Front of a heater's control box, screwed to an upright steel wall under the barrel.

Datum: the lower left screw, on the wall; x right, z up, y outward.

- Four ST4.8 screws at x = 0 and 291, z = 0 and 63.
- On a board behind: 42 mm knob at (44, 15); 5 mm lamp at (42, 54), its tip at y = 47.6; display 25 × 19 mm at (78.5, 49), its face at y = 41.6, behind a 1.5 mm pane.
- Also to hold: a rocker switch (opening 13 × 19.2 mm) and a fuse holder (12.7 mm hole with flats 11.9 mm apart).
- The board's sensor needs room air.
- Above, a sheet lip slopes up and outward from the wall at 38.5°, from z = 75 to z = 95. Water drips off it.
- The tank's top is at z = −17.
- Live mains inside; dust and damp.
- 3,000 a year.

The display and its pane set the depth: 41.6 + 1.5 mm, plus the sheet and a little play, puts the panel's face at y = 45.

I fold the cover from 1 mm DC01 and powder coat it. Its end walls turn out into 19 mm tabs for the four screws. The bottom edge is folded in by 35 mm and stays 1.5 mm above the tank.

The roof rises at 16° toward the wall and passes under the lip, so drips land on it and run off forward. Its last 10 mm turn down and lie against the lip's underside. Gables close the ends.

The knob gets a 44 mm opening, 1 mm clear all round, the lamp 5.5 mm and the display 35 × 27 mm. The switch is low at the right. The fuse holder is in the right end wall, where the flats stop it turning.

A slot of 194 × 4 mm near the bottom lets room air in to the sensor.

Without an earth of its own, the cover could be made live by a loose live wire. So I weld an M4 × 12 stud inside the left end wall, at x = 11, y = 31, z = 58, and mask it from the powder; a green 14 AWG lead joins it to the M4 earth stud on the wall at x = 266, z = 39.

The model, in OpenSCAD:

```openscad
/*
Control cover.

The brief's datum, the lower left screw on the wall, is at (436, -177, 457) here, and outward is -y.
*/

$fn = 96;
eps = 0.01;

THIN = 1;
SHEET = 1.2;
CLEAR = 5.5;
AXIS = 780;
BARREL_R = 303;
SEAT_A = 141.5;
SADDLE_Y = 177;
BOX_X = [446, 717];
BOX_Y = -222;
BOX_Z = [441.5, 533];
BOX_RISE = 16;
BOX_LAP = 10;  // the roof's edge is turned down and lies against the underside of the wall's lip
BOX_SCREW_X = [436, 727];
BOX_SCREW_Z = [457, 520];
KNOB_AT = [480, 472];
LAMP_AT = [478, 511];
WINDOW_AT = [514.5, 506];
SWITCH_AT = [699, 475];
KNOB_D = 42;
WINDOW = [35, 27];
VENT_AT = [606, 452];
VENT = [194, 4];
FUSE_AT = [-199, 506];
COVER_EARTH_AT = [-208, 515];
EARTH_STUD = [[5.5, 1], [4, 12]];  // M4 x 12 weld stud: diameter and height of its foot and its thread

function direction(angle) = [cos(angle), sin(angle)];
function normal(angle) = direction(angle + 90);

// One face of a bent sheet, at distance s to the left of its middle line.
function face(points, t, s) =
    let (
        n = len(points) - 1,
        ways = [for (i = [0 : n - 1])
            atan2(points[i + 1].y - points[i].y, points[i + 1].x - points[i].x)]
    )
    [
        points[0] + normal(ways[0]) * s,
        for (i = [1 : n - 1])
            let (
                way = ways[i - 1],
                turn = ways[i] - way,
                r = 1.5 * t * sign(turn),
                setback = r * tan(turn / 2),
                centre = points[i] - direction(way) * setback + normal(way) * r,
                steps = ceil($fn * abs(turn) / 360)
            )
            for (k = [0 : steps])
                centre + normal(way + turn * k / steps) * (s - r),
        points[n] + normal(ways[n - 1]) * s
    ];

// Sheet bent along its middle line, with an inside radius of one thickness.
module strip(points, t) {
    left = face(points, t, t / 2);
    right = face(points, t, -t / 2);
    // up one side of the sheet and back along the other
    polygon(concat(left, [for (i = [len(right) - 1 : -1 : 0]) right[i]]));
}

// Profile in y and z, extruded along +x from x.
module along_x(x, length) {
    translate([x, 0, 0])
        rotate([90, 0, 90])
            linear_extrude(length)
                children();
}

// Profile in x and z, extruded along -y from y.
module outward(y, length) {
    translate([0, y, 0])
        rotate([90, 0, 0])
            linear_extrude(length)
                children();
}

x0 = BOX_X[0];
x1 = BOX_X[1];
z0 = BOX_Z[0];
z1 = BOX_Z[1];
h = THIN / 2;
y = BOX_Y + h;
back = -SADDLE_Y - h;
eave = [y, z1 - h];
rise = direction(BOX_RISE);
seat = direction(90 + SEAT_A);
fall = direction(SEAT_A - 180);
ridge = eave + rise * ((BARREL_R + SHEET + h + 0.1 - (eave - [0, AXIS]) * seat) / (rise * seat));
knee = ridge + fall * ((back - 1.5 * THIN - ridge.x) / fall.x);
top = z1 - 3.5;
gable = [for (p = [eave + rise * (1.5 * THIN / rise.x), ridge, knee]) [p.x, p.y - THIN]];
roof_edge = eave + rise * 3;
front_gap = 2.5;  // the front stops short of the roof's ends

module front_and_roof() {
    difference() {
        along_x(x0, x1 - x0)
            strip([[y + 35, z0 + h], [y, z0 + h], eave, ridge, ridge + fall * BOX_LAP], THIN);
        // the roof covers the end walls
        for (x = [x0 - eps, x1 - front_gap])
            along_x(x, front_gap + eps)
                polygon([
                    roof_edge + normal(BOX_RISE),
                    roof_edge - normal(BOX_RISE),
                    [back, z0 - 1],
                    [y - 2, z0 - 1],
                    [y - 2, z1 + 2]
                ]);
    }
}

module walls() {
    translate([0, 0, z0 + 3.5])
        linear_extrude(z1 - z0 - 7)
            strip([
                [x0 - 19, back], [x0 + h, back], [x0 + h, y],
                [x1 - h, y], [x1 - h, back], [x1 + 19, back]
            ], THIN);
}

module gables() {
    for (x = [x0, x1 - THIN])
        along_x(x, THIN)
            polygon([
                [gable[0].x, top - eps], [knee.x, top - eps],
                gable[2], gable[1], gable[0]
            ]);
}

// the earth stud, welded inside the left end wall and masked from the powder
module earth_stud() {
    for (part = EARTH_STUD)
        along_x(x0 + THIN - eps, part[1] + eps)
            translate(COVER_EARTH_AT)
                circle(d = part[0]);
}

module screws() {
    outward(-SADDLE_Y + 4, 8)
        for (x = BOX_SCREW_X, z = BOX_SCREW_Z)
            translate([x, z])
                circle(d = CLEAR);
}

// two flats keep the fuse holder from turning
module fuse() {
    along_x(x1 - THIN - eps, THIN + 2 * eps)
        translate(FUSE_AT)
            intersection() {
                circle(d = 12.7);
                square([20, 11.9], center = true);
            }
}

module openings() {
    outward(BOX_Y + 2, 2 + eps) {
        translate(KNOB_AT) circle(r = KNOB_D / 2 + 1);
        translate(LAMP_AT) circle(d = CLEAR);
        translate(WINDOW_AT) square(WINDOW, center = true);
        translate(SWITCH_AT) square([13, 19.2], center = true);
        // room air for the sensor
        translate(VENT_AT)
            hull()
                for (side = [-1, 1])
                    translate([side * (VENT[0] - VENT[1]) / 2, 0])
                        circle(d = VENT[1]);
    }
}

difference() {
    union() {
        front_and_roof();
        walls();
        gables();
        earth_stud();
    }
    screws();
    fuse();
    openings();
}
```
